The hand of a welding robot hangs in this part and swings 110° up and down; 25 are needed a year. The datum is the wrist centre. A plate joins it 108 behind, with four M8 at ±54 across and ±64 up and two 6 mm dowels at ±66 on the centre line. The hand has a radius of 36 about the cross axis and is 80 across: it reaches 34 toward its reducer and 46 toward its bearing, where the last 5 are a round boss of 60. On one side its reducer bears 66 out, with a pilot of 70 and six M4 on an 80 circle; on the other a 60 × 78 × 10 bearing lies flush at 66. On each side, 73.5 behind the centre, a shaft sleeve 60 across reaches in from 66 to 46, with a 42 nose and six M3 on 51. Their mitre gears mesh in the middle, with greased room round them. A shaft from behind ends in a 19 × 5 bearing, 48 from the centre. A cover of 78 radius closes each side, with four M4 at 32 and 92 behind and ±48 up. Under it a belt idler stands on one M4, 47 behind and 21.6 from mid-height, below it on the reducer's side and above it on the other. Two 6 mm gauge pins set the zeros: the roll's goes back from the throat through the root, 25 toward the reducer and 59 down, and the bend's goes through the cheek on the bearing's side, 50 in front of the centre. Roll peaks at 110 N m.

The shape is two cheeks on a thick root, full of crossing bores. Milled from solid, most of the throat would become chips, so I cast it in A356 round one core, have it heat-treated to T6, and machine the two sides and the back.

The cheeks stand 86 apart, which lets the 80 mm hand in with 3 mm on each side, and they are 23 thick at mid-height. Once in, the hand moves 6 toward the bearing, and its boss enters the cheek's bore of 72; it then runs 2 mm from that cheek and 9 from the other. The roll's 110 N m puts only about 1 kN on each. The throat starts 41.5 behind the centre and leans back by 22°. At 110° the hand's rear flank leans by 20°, so it stays clear all the way.

The sleeves' recesses are 20 deep and leave about 3 mm to the throat, and the core's place must be watched there. A bore of 42 from behind gives the gears their room, and narrows to a seat for the small end bearing, with 5.5 mm left in front of it at mid-height. The throat's back leans toward this seat, and at the seat's upper and lower edges only 1.5 mm is left. That is the thinnest wall, and a core that lies 1.5 mm too far back would open the grease room to the throat. So the casting must be set up for machining from the throat's back, not from its outside. Two plugged ports underneath let grease in and out.

CAD program (build123d, mm):

```python
"""Wrist fork."""

import math
from typing import NamedTuple
from build123d import *

BOND = 0.03  # play of a bearing ring that is set in retaining compound
DRAFT = 1  # degrees, on cast faces
LEAD = 0.8  # lead-in of a bored seat
PITCH = {3: 0.5, 4: 0.7, 5: 0.8, 6: 1, 8: 1.25, 10: 1.5, 12: 1.75}
WRIST_ZERO_PIN = 6
PLUG_D = 6
PLUG_THREAD_L = 10


class Bearing(NamedTuple):
    bore: float
    od: float
    width: float


class StrainWave(NamedTuple):
    od: float
    flange: float
    pcd: float
    count: int
    bolt: int
    body: float
    back: float
    nose: float
    nose_l: float
    out_d: float
    out_h: float
    out_pcd: float
    out_count: int
    out_bolt: int
    ratio: int


class Belt(NamedTuple):
    pitch: float
    teeth: int
    land: float  # pitch line to the pulley's tips
    back: float
    tooth: float
    pulley_w: float


SUPPORT_BEARING = Bearing(60, 78, 10)
SHAFT_BEARING = Bearing(10, 19, 5)
BEND_REDUCER = StrainWave(90, 5, 80, 6, 4, 40, 6, 70, 30, 54, 34, 30, 6, 5, 80)
WRIST_BELT = Belt(3, 79, 0.38, 0.8, 1.1, 13)
SHAFT_PULLEY = 30
WRIST_R = 78
FORK_Y = 66
FORK_GAP = 86
FORK_REAR = 108
THROAT_X, THROAT_ANGLE = 41.5, 22
CROSS_X = (WRIST_BELT.teeth - SHAFT_PULLEY) * WRIST_BELT.pitch / 2  # cross shafts
CARTRIDGE_Y = 46
CARTRIDGE_NOSE = 42
CARTRIDGE_PCD = 51
MITRE_ROOM = 44
TIP_X = 48
TIP_GAP = 1
ROLL_ZERO_AT = (25, -59)
BEND_ZERO_R = 50
IDLER_X = 47
IDLER_D = 19
IDLER_THROW = 3
WAYS = {"+X": (1, 0, 0), "-X": (-1, 0, 0), "+Y": (0, 1, 0), "-Y": (0, -1, 0), "+Z": (0, 0, 1), "-Z": (0, 0, -1)}


def facing(way, at=(0, 0, 0), turn=0):
    """The place of a round piece whose own z points that way."""
    return Location(Plane(at, x_dir=(0, 1, 0) if "X" in way else (1, 0, 0), z_dir=WAYS[way])) * Rot(0, 0, turn)


FLOOR = Location()


def sin(degrees):
    return math.sin(math.radians(degrees))


def cos(degrees):
    return math.cos(math.radians(degrees))


def tan(degrees):
    return math.tan(math.radians(degrees))


def polar(r, angle, at=(0, 0)):
    return at[0] + r * cos(angle), at[1] + r * sin(angle)


def ring(pcd, count, start=None, at=(0, 0)):
    """A bolt circle; it starts half a pitch off the first axis unless a start is given."""
    return [polar(pcd / 2, (180 / count if start is None else start) + 360 * k / count, at) for k in range(count)]


def both_sides(points):
    """Points and their images across the second axis, in the order of an outline."""
    return [*points, *[(-u, v) for u, v in points[::-1] if u]]


def side(y):
    """The sketch plane at that y, with x to the right and z up."""
    return Plane.XZ.offset(-y)


class Holes(NamedTuple):
    """Like holes in the face that looks that way and lies at that level; spots are the other two coordinates."""
    way: str
    level: float
    spots: list
    d: float
    depth: float
    kind: str = "drilled"  # or tapped, reamed, bored (flat floor, with a lead-in)
    through: bool = False
    sink: tuple = (0, 0)
    onward: float = 0  # the tapping drill runs on by so much

    def points(self, down=0):
        k = "XYZ".index(self.way[1])
        return [Vector(*spot[:k], self.level, *spot[k:]) - Vector(WAYS[self.way]) * down for spot in self.spots]

    def drilled_depth(self):
        return self.depth + (0 if self.through else 3 * PITCH[self.d] if self.kind == "tapped" else 0.6) + self.onward

    def pilot(self):
        return round(self.d - (PITCH[self.d] - 0.01 if self.kind == "tapped" else (0.2 if self.d < 13 else 0.5) if self.kind == "reamed" else 0), 1)


def tapped(way, level, spots, size, depth, through=False):
    return Holes(way, level, spots, size, depth, "tapped", through)


def bored(way, level, at, d, depth):
    return Holes(way, level, [at], d, depth, "bored")


def reamed(way, level, spots, d, depth, through=False):
    return Holes(way, level, spots, d, depth, "reamed", through)


def grease_port(way, level, spots, wall):
    return tapped(way, level, spots, PLUG_D, PLUG_THREAD_L)._replace(onward=wall - PLUG_THREAD_L)


def drill(*patterns, at=FLOOR):
    """Cuts hole patterns into the part that is being built."""
    cutters = []
    for h in patterns:
        r = h.d / 2
        if h.kind == "bored":
            half = [(r + LEAD, 0), (r, -LEAD), (r, -h.depth), (0, -h.depth)]
        else:
            half = [(h.sink[0] / 2, 0), (h.sink[0] / 2, -h.sink[1]), (r, -h.sink[1])] if h.sink[0] else [(r, 0)]
            core, deep = h.pilot() / 2, h.drilled_depth()
            half += [(r, -h.depth), (0, -h.depth)] if h.through else [(r, -h.depth), (core, -h.depth), (core, -deep), (0, -deep - core * tan(31))]
        with BuildSketch(Plane.XZ) as section:
            Polygon((0, 0), *dict.fromkeys(half), align=None)
        cutter = revolve(section.sketch, Axis.Z, mode=Mode.PRIVATE).solid()
        cutters += [cutter.moved(at * facing(h.way, p)) for p in h.points()]
    add(cutters, mode=Mode.SUBTRACT)


def rounded(points, radius, plane=Plane.XY):
    with BuildSketch(plane) as outline:
        Polygon(*points, align=None)
        if radius:
            fillet(outline.vertices(), radius)
    return outline.sketch


def loft_rows(rows, mode=Mode.ADD):
    add(Solid.make_loft([row.wire() for row in rows], ruled=True), mode=mode)


CENTRE = (0, 0)


def pitch_r(belt, teeth):
    return belt.pitch * teeth / (2 * math.pi)


WRIST_SCREWS, WRIST_DOWELS = both_sides([(54, -64), (54, 64)]), [(0, 66), (0, -66)]
CROSS_AT, CHEEK_T = (CROSS_X, 0), FORK_Y - FORK_GAP / 2
COVER_SCREWS = [(x, z) for x in (32, 92) for z in (48, -48)]
IDLER_Z = pitch_r(WRIST_BELT, SHAFT_PULLEY) + WRIST_BELT.back + IDLER_D / 2 - IDLER_THROW
FORK_SIDES = [(bored(way, hand * FORK_Y, CROSS_AT, SUPPORT_BEARING.bore + 0.4, FORK_Y - CARTRIDGE_Y),
               bored(way, hand * CARTRIDGE_Y, CROSS_AT, CARTRIDGE_NOSE, CARTRIDGE_Y),
               tapped(way, hand * CARTRIDGE_Y, ring(CARTRIDGE_PCD, 6, 0, CROSS_AT), 3, 10),
               tapped(way, hand * FORK_Y, COVER_SCREWS, 4, 11),
               tapped(way, hand * FORK_Y, [(IDLER_X, -hand * IDLER_Z)], 4, 8)) for way, hand in (("+Y", 1), ("-Y", -1))]
BEND_REDUCER_SEAT = bored("+Y", FORK_Y, CENTRE, BEND_REDUCER.nose, CHEEK_T)
BEND_REDUCER_THREADS = tapped("+Y", FORK_Y, ring(BEND_REDUCER.pcd, BEND_REDUCER.count), 4, 13)
SUPPORT_SEAT = bored("-Y", -FORK_Y, CENTRE, SUPPORT_BEARING.od + BOND, SUPPORT_BEARING.width)  # a second press fit would take up all of this thin bearing's play
SUPPORT_BORE = bored("-Y", SUPPORT_BEARING.width - FORK_Y, CENTRE, SUPPORT_BEARING.od - 6, CHEEK_T - SUPPORT_BEARING.width)
MITRE_BORE = bored("+X", FORK_REAR, CENTRE, MITRE_ROOM - 2, FORK_REAR - CROSS_X - 8)
TIP_SEAT = Holes("+X", CROSS_X, [CENTRE], SHAFT_BEARING.od + BOND, CROSS_X - TIP_X + TIP_GAP, "bored")  # the fork slides on over this bearing, whose outer ring finds its own place
FORK_THREADS = tapped("+X", FORK_REAR, WRIST_SCREWS, 8, 17)
FORK_DOWEL_HOLES = Holes("+X", FORK_REAR, WRIST_DOWELS, 6, 10, "reamed")
FORK_ZERO_WAY = Holes("+X", FORK_REAR, [ROLL_ZERO_AT], WRIST_ZERO_PIN + 1, FORK_REAR - THROAT_X - 20, through=True)
FORK_ZERO_HOLE = reamed("-Y", -FORK_Y, [(-BEND_ZERO_R, 0)], WRIST_ZERO_PIN, CHEEK_T, True)  # for the bend's gauge pin, under the cover on the bearing's side
FORK_PORTS = grease_port("-Z", -WRIST_R, [(86, 6), (97, -8)], WRIST_R - MITRE_BORE.d / 2)  # in and out, for the two mitre pairs


def wrist_outline(y, inset=0, rear=FORK_REAR):
    with BuildSketch(side(y)) as outline:
        Circle(WRIST_R - inset)
        Rectangle(rear, 2 * (WRIST_R - inset), align=(Align.MIN, Align.CENTER))
    return outline.sketch


def fork_gap(hand):
    """The room between the cheeks above or below the parting; its back leans away so that the hand swings through 110 degrees."""
    rows = []
    for z in (0, WRIST_R + 10):
        y, x = FORK_GAP / 2 + z * tan(DRAFT), THROAT_X + z * tan(THROAT_ANGLE)
        rows.append(rounded([(-2 * WRIST_R, -y), (x, -y), (x, y), (-2 * WRIST_R, y)], 2, Plane.XY.offset(hand * z)))
    return rows


def fork_body():
    with BuildPart() as body:
        extrude(wrist_outline(0), FORK_Y, both=True)
        for hand in (1, -1):
            loft_rows(fork_gap(hand), Mode.SUBTRACT)
    return body.part


with BuildPart() as fork:
    add(fork_body())
    drill(*FORK_SIDES[0], *FORK_SIDES[1], BEND_REDUCER_SEAT, BEND_REDUCER_THREADS, SUPPORT_SEAT, SUPPORT_BORE, MITRE_BORE, TIP_SEAT, FORK_THREADS, FORK_DOWEL_HOLES)
    drill(FORK_ZERO_WAY, FORK_ZERO_HOLE, FORK_PORTS)

result = fork.part
```
